A robot's upper arm is a 6061 tube, and its far end needs a face that bolts to the elbow housing. That face is your part. It stays in the tube for life; the housing must come off.

Take the housing's port face as zero. The port has a centring recess of Ø100, 2 mm deep, with twelve M5 threads in its floor on Ø86, the first at 15°, and a 4.2 mm dowel hole on Ø86 at 0°. The tube ends 0.3 mm short of the port. It is bored to Ø105 for 10.2 mm, then narrows to Ø104, and the bore's mouth has a bevel 2 mm wide and 4 mm deep. Screws can only be reached down the tube, with a long driver. A harness about 12 mm wide passes through the middle.

Peak bending is 230 N·m. Yearly need: 800.

The joint to the tube is permanent, so I weld it, and choose 6061-T6 to match the tube. The ring's rim is Ø104.94 and carries the other half of the weld groove, 2 mm wide and 4 mm deep. The seam lies at the end face, where it can be milled flush.

The pilot, Ø99.94, reaches 2 mm into the port and seats on the recess's floor. It and the holes are finished after welding, since heat would pull them out of true.

Twelve clearance holes on Ø86 let the screws in from the tube's side; their 8.5 mm heads reach Ø94.5, inside the Ø104 bore. At 230 N·m the worst screw pulls 230 / (6 × 0.043) = 0.9 kN. The ring is 12.5 mm thick in all, so an M5 × 20 grips 7.5 mm of the housing's cast thread. A reamed 4 mm hole holds the dowel that sets the angle. The Ø60 opening saves weight and passes the harness easily. It is turned, then drilled.

The model, in CadQuery:

```python
"""Upper arm end flange. Welded into a tube's far end, and screwed to the next housing from inside the tube."""

import cadquery as cq

CLEARANCE = {2: 2.4, 2.5: 2.9, 3: 3.4, 4: 4.5, 5: 5.5, 6: 6.6, 8: 9}
PLAY = 0.06
LEAD, EDGE = 0.5, 0.3  # lead-in chamfer, broken edge
RECESS = 2  # depth of a port's centring recess
UPPER_D = 114
UPPER_WALL = 5
TUBE_SEAT, WELD_BEVEL, WELD_LAND = 1, 2, 1  # a tube's ends are bored this much over its inside; each flank of the weld's groove, and the wall less its depth

thick = 10.5
recess = 100
hole = 60
dowel = 4
bolt_size, bolt_circle, bolt_count = 5, 86, 12

d = UPPER_D - 2 * UPPER_WALL + TUBE_SEAT - PLAY
pilot = recess - PLAY

# The half section of the flange, as (radius, z)
outline = [
    (hole / 2, -RECESS),
    (pilot / 2, -RECESS),
    (pilot / 2, EDGE),
    (d / 2 - WELD_BEVEL, EDGE),
    (d / 2, EDGE + UPPER_WALL - WELD_LAND),
    (d / 2, thick),
    (hole / 2, thick),
]

part = cq.Workplane("XZ").polyline(outline).close().revolve(360, (0, 0), (0, 1))
part = part.faces("<Z").edges().chamfer(LEAD)
part = part.faces(">Z").edges(cq.selectors.RadiusNthSelector(0)).chamfer(LEAD)
part = part.faces(">Z").edges(cq.selectors.RadiusNthSelector(-1)).chamfer(EDGE)

# Screws stand half a step off the dowel, which lies on the x axis.
part = (
    part.faces(">Z")
    .workplane(origin=(0, 0, 0))
    .polarArray(bolt_circle / 2, 180 / bolt_count, 360, bolt_count)
    .hole(CLEARANCE[bolt_size])
)
part = (
    part.faces(">Z")
    .workplane(origin=(0, 0, 0))
    .pushPoints([(bolt_circle / 2, 0)])
    .hole(dowel)
)

result = part
```
